This cover closes the inboard side of a robot's wheel hub and turns with it; 800 are needed a year. With z outward from its inboard face, it meets the hub at z 5, on a rim of 146 mm, in a bore of 128 mm, with six M4 screws on a 137 mm circle. It holds a 25 × 47 × 12 bearing at z 5 to 17 against thrust both ways, and a 22 × 35 × 6 shaft seal inboard of that. A brake disc 4 mm thick with a 44.2 mm square bore, its corners rounded to 52.4 mm, must be driven at z −9 to −5 with 6 N·m. Two magnetic rings are bonded on: one of 57 mm bore at z 17 to 21, and one of 94 mm bore and 118 mm outside on the inboard side, at z −1 to 1. The bearing sees about 370 N radially and 140 N axially, indoors and in some dust.

Five things have to run true to one axis here: hub, bearing, seal and two sensor rings. I turn the cover from 6061 and cut spigot, bearing seat and seal seat in one chucking.

The spigot is 127.9 mm and 3 mm deep, to centre the cover in the hub. The bearing sits between a shoulder at z 5 and a circlip in a 49.5 mm groove, so thrust goes into metal both ways. Its seat is bored 0.028 mm under 47, because the outer ring turns under the load and aluminium grows away from it when warm. The boss around it is 57 mm, which leaves 3.75 mm outside the groove and is also the seat of the first ring.

A 1 mm step of 94 mm centres the other ring. Inboard, the boss is milled to a 44 mm square with its corners rounded to 52 mm. At the flats 4.5 mm of wall remains round the seal, ample for 6 N·m.

The model, in build123d:

```python
"""Hub cover. It holds the fixed bearing between a shoulder and a circlip, drives the brake's disc by its square, and centres the speed ring on a step."""

import math
from build123d import *

CUT = Mode.SUBTRACT
STAND = (Align.CENTER, Align.CENTER, Align.MIN)
HANG = (Align.CENTER, Align.CENTER, Align.MAX)
CLEAR = {3: 3.4, 4: 4.5, 5: 5.5, 6: 6.6, 8: 9}  # clearance holes
HUB_D = 146
HUB_BORE = 128
HUB_COVER_T, HUB_SPIGOT_Z, HUB_COVER_BOSS, HUB_COVER_TOP, HUB_SCREW_R, HUB_SCREWS = 5, 8, 57, 21, 68.5, 6
SQUARE_AF, SQUARE_D, SQUARE_Z = 44, 52, -9  # the square on the cover that drives the brake's disc
BIG_BEARING = (25, 47, 12)
BORE_CLIP = (49.5, 2, 1.75)
SEAL = (22, 35, 6)
RELIEF_D = 42
COLLAR_Z = HUB_COVER_T + BIG_BEARING[2]
SPEED_RING, SPEED_SEAT_Z = (94, 118, 2), 1  # the inboard magnetic ring's bore, outside and thickness, and the z of its seat


def ring(r, count, start=0):
    return [(r * math.cos(a), r * math.sin(a)) for a in (math.radians(start + 360 * k / count) for k in range(count))]


def holes(plane, points, d, depth=None):
    """Drills into the part that is being built: right through, or so deep below the plane."""
    with Locations(plane), Locations(*points):
        Cylinder(d / 2, depth or 2000, align=HANG if depth else (Align.CENTER,) * 3, mode=CUT)


def polygon(points, r=0):
    with BuildSketch() as s:
        Polygon(*points, align=None)
        if r:
            fillet(s.vertices(), r)
    return s.sketch


def turned(profile):
    """A body of revolution about z through (radius, z) points."""
    with BuildPart() as p:
        revolve(Plane.XZ * polygon(profile), Axis.Z)
    return p.part


HOUSING_FITS = (0.028, 0.022)  # N7 in the turning aluminium: the first keeps this bearing's outer ring tight up to about 70 C; the second is for the hub's other bearing and is not used here
BIG_SEAT = BIG_BEARING[1] - HOUSING_FITS[0]
SPIGOT_D = HUB_BORE - 0.1
HUB_COVER_OUTSIDE = [(HUB_COVER_BOSS / 2 - 0.5, HUB_COVER_TOP), (HUB_COVER_BOSS / 2, HUB_COVER_TOP - 0.5), (HUB_COVER_BOSS / 2, HUB_SPIGOT_Z), (SPIGOT_D / 2 - 0.5, HUB_SPIGOT_Z),
                     (SPIGOT_D / 2, HUB_SPIGOT_Z - 0.5), (SPIGOT_D / 2, HUB_COVER_T), (HUB_D / 2, HUB_COVER_T)]
HUB_COVER_BACK = [(SQUARE_D / 2 - 1, SQUARE_Z), (SQUARE_D / 2, SQUARE_Z + 1), (SQUARE_D / 2, 0), (SPEED_RING[0] / 2, 0), (SPEED_RING[0] / 2, SPEED_SEAT_Z), (HUB_D / 2, SPEED_SEAT_Z)]
HUB_COVER_INSIDE = [(BIG_SEAT / 2 + 0.5, HUB_COVER_TOP), (BIG_SEAT / 2, HUB_COVER_TOP - 0.5), (BIG_SEAT / 2, HUB_COVER_T), (RELIEF_D / 2, HUB_COVER_T), (RELIEF_D / 2, HUB_COVER_T - 2),
                    (SEAL[1] / 2, HUB_COVER_T - 2), (SEAL[1] / 2, SQUARE_Z + 0.5), (SEAL[1] / 2 + 0.5, SQUARE_Z)]


def sleeve(bore, d, length, z=0):
    with BuildPart() as p, Locations((0, 0, z)):
        Cylinder(d / 2, length, align=STAND)
        Hole(bore / 2)
    return p.part


with BuildPart() as p:
    add(turned(HUB_COVER_OUTSIDE + HUB_COVER_BACK[::-1] + HUB_COVER_INSIDE[::-1]))
    add(sleeve(RELIEF_D, *BORE_CLIP[:2], COLLAR_Z), mode=CUT)
    with PolarLocations(SQUARE_AF / 2 + 5, 4):
        Box(10, SQUARE_D, -SQUARE_Z, align=HANG, mode=CUT)
    holes(Plane.XY, ring(HUB_SCREW_R, HUB_SCREWS), CLEAR[4])

result = p.part
```
